- Two of these hold a press brake's beam guard further out at the right end of the ram.
- Each stands between two flat, parallel steel plates, with their facing sides 40 apart. Datum: the outer face of the inner plate.
- An M10 screw of class 10.9 runs through both plates and the spacer, square to the datum, and clamps them together. The two screws stand 200 apart, one above the other.
- The plates must stay parallel when the screws are tight, because the guard's upright column hangs on the outer one.
- The parts ride on the ram in a workshop, with some oil and damp air.
- 40 pieces a year.

The spacer works in compression under its screw, so a plain sleeve is enough. It is drilled and parted off from bright S235 bar on a lathe, then zinc-plated against damp.

The length is 40, the gap between the plates. Both spacers need the same length: over 200 mm any difference would tilt the column.

The bore of 11 lets the M10 screw pass with 0.5 to spare all round. The outside follows from the clamping force. A class 10.9 screw tightened to 70% of its yield pulls with 58 mm² × 0.7 × 900 = 37 kN. On a ring of 22 over 11, which has 285 mm², that is 128 N/mm², well below the 225 at which S235 bar of this size yields.

A sleeve of only 16 would have 106 mm² and see 345 N/mm². It would be crushed, and the screw would lose its tension.

The part in CadQuery (millimetres):

```python
"""Guard spacer."""

import cadquery as cq

CLEARANCE = {3: 3.4, 4: 4.5, 5: 5.5, 6: 6.6, 8: 9, 10: 11, 12: 13.5, 16: 17.5, 20: 22, 24: 26, 30: 33, 36: 39}
GUARD_SPACER = 40


def ring(bore, outside, width):
    return cq.Workplane("XY").circle(outside / 2).circle(bore / 2).extrude(width)


def make_guard_spacer():
    return ring(CLEARANCE[10], 22, GUARD_SPACER)


result = make_guard_spacer()
```
